A conveyor's drive chain runs behind an upright steel panel 3 mm thick. Fitters close and tension the chain through a window in that panel, 140 mm square with 10 mm corner radii, and the window must be shut while the conveyor runs. Around its centre the panel has four M4 threads, 77 mm to each side and 77 mm up and down, for M4 × 6 button-head screws. The chain passes about 32 mm behind the panel. Assume that someone leans a hand on the closed window with 100 N. Indoor use, dusty; the yearly number is 100.

The window is opened rarely and with a tool, as a guard should be, so a flat screwed plate is enough and a hinge would add nothing.

I make it 170 mm square. That overlaps the window by 15 mm on every side and leaves 8 mm from the screw centres to the plate's edge. The corners are rounded to 6 mm, since hands pass close by. The holes are 4.5 mm for the M4 screws.

Steel sheet of 1.52 mm is stiff enough. With 100 N on its middle and the rim resting on the panel, it bends about 0.4 mm, and the chain is 32 mm behind. It also leaves 4.5 mm of a 6 mm screw, which fills the panel's 3 mm thread.

S235 is laser cut in one pass, with no folds, and powder coated against rust.

The part in CadQuery (millimetres):

```python
"""Hanger lid."""

import cadquery as cq

CLEAR = {3: 3.4, 4: 4.5, 5: 5.5, 6: 6.6, 8: 9, 10: 11, 12: 13.5, 16: 17.5}


class HATCH:  # the lid's width and thickness, the panel's window and its M4 threads; z, the height of the window's middle above the floor, isn't used here
    w = 170
    z = 460
    window = 140
    screws = 154
    t = 1.52
    m = 4


def make_hanger_lid():
    return (
        cq.Workplane("XY")
        .rect(HATCH.w, HATCH.w)
        .extrude(HATCH.t)
        .edges("|Z")
        .fillet(6)
        .faces(">Z")
        .workplane(origin=(0, 0, HATCH.t))
        .rarray(HATCH.screws, HATCH.screws, 2, 2)
        .hole(CLEAR[HATCH.m])
    )


result = make_hanger_lid()
```
